- Job: lock a rocking cradle in a tilting vise. The part lies between the cradle's conical flank and a fixed wall, and is squeezed by screws.
- Datum: the roll axis, and the plane across it through the vise's middle.
- Cradle flank: 55 mm from the plane at 77 mm radius, leaning outward by 14° to 59.2 mm at 94 mm radius.
- Fixed wall: a parallel cone, bearing from 81 mm radius outward. It can be placed up to 10 mm beyond the flank. Its floor is at 98 mm radius, its top 59 mm below the axis, its ends 68 mm either side.
- Four M6 cone-point screws, parallel to the axis at 85 mm radius, 15.5° and 31° either side of straight down; 4 kN each.
- The cradle rolls 46° each way. Its flank ends 30 mm below the axis when upright, so at full roll it leaves one outer screw unsupported.
- Oil, coolant, fine chips. 1,500 a year.

The unsupported screw settles the thickness. At 46° that screw stands 85 × cos 77° = 19 mm below the axis in the cradle's frame, 10.9 mm past the flank's end. The strip there is a cantilever 13 mm high. At 7 mm thick it sees 4,000 × 10.9 / (13 × 7² / 6) = 410 MPa. Pre-hardened 42CrMo4 yields at about 650. At 5 mm the stress would be 800, so that fails.

I cut the blank from plate and turn both faces as parallel 14° cones, so the strip keeps one section and can be rolled into place along the arc. It runs from 81 to 94 mm radius, the band where wall and flank both bear. Its ends are trimmed level with the wall's top and 67 mm either side of the middle, so nothing sticks out.

Four conical dimples, 2 mm deep, take the screw points and stop the strip creeping round when the cradle is moved.

The model, in FreeCAD:

```python
"""Roll gib."""

import FreeCAD as App
import Part
from FreeCAD import Vector
from math import cos, radians, sin, tan

ROLL_SEAT, ROLL_RIM, ROLL_ROOT, ROLL_GIB = 77, 94, 55, 7  # thick enough to carry the outer screw where the cradle's flank has left it
FLARE = 14
DIMPLE = 2
LIP = 4
ROLL_SCREW_R, ROLL_SCREW_ANGLES = 85, (-31, -15.5, 15.5, 31)
WALL_Z = 59
ROLL_Z = 118
WALL_X = 68


def polar(r, angle):
    return r * cos(radians(angle)), r * sin(radians(angle))


def flank(r, seat, root):
    """How far out along the axis a dovetail's cone lies at radius r."""
    return root + (r - seat) * tan(radians(FLARE))


ROLL_APEX = flank(ROLL_SCREW_R, ROLL_SEAT, ROLL_ROOT) + ROLL_GIB - DIMPLE
ROLL_DIMPLES = [polar(ROLL_SCREW_R, a - 90) for a in ROLL_SCREW_ANGLES]


def block(x0, x1, y0, y1, z0, z1):
    return Part.makeBox(x1 - x0, y1 - y0, z1 - z0, Vector(x0, y0, z0))


def dimple(places, apex):
    return [Part.makeCone(0, 2 * DIMPLE, 2 * DIMPLE, Vector(x, y, apex)) for x, y in places]


def turned(points):
    """A solid about z from corners (radius, z)."""
    corners = [Vector(r, 0, z) for r, z in points]
    face = Part.Face(Part.makePolygon(corners + corners[:1]))
    return face.revolve(Vector(0, 0, 0), Vector(0, 0, 1), 360)


def curved_gib(seat, rim, root, thick, top, half):
    ring = turned([(r, flank(r, seat, root) + t) for r, t in ((seat + LIP, 0), (rim, 0), (rim, thick), (seat + LIP, thick))])
    return ring.common(block(-half, half, -rim - 1, top, 0, 100))


ROLL_GIB_SIZES = ROLL_SEAT, ROLL_RIM, ROLL_ROOT, ROLL_GIB, WALL_Z - ROLL_Z, WALL_X - 1

result = curved_gib(*ROLL_GIB_SIZES).cut(dimple(ROLL_DIMPLES, ROLL_APEX))
Part.show(result)
```
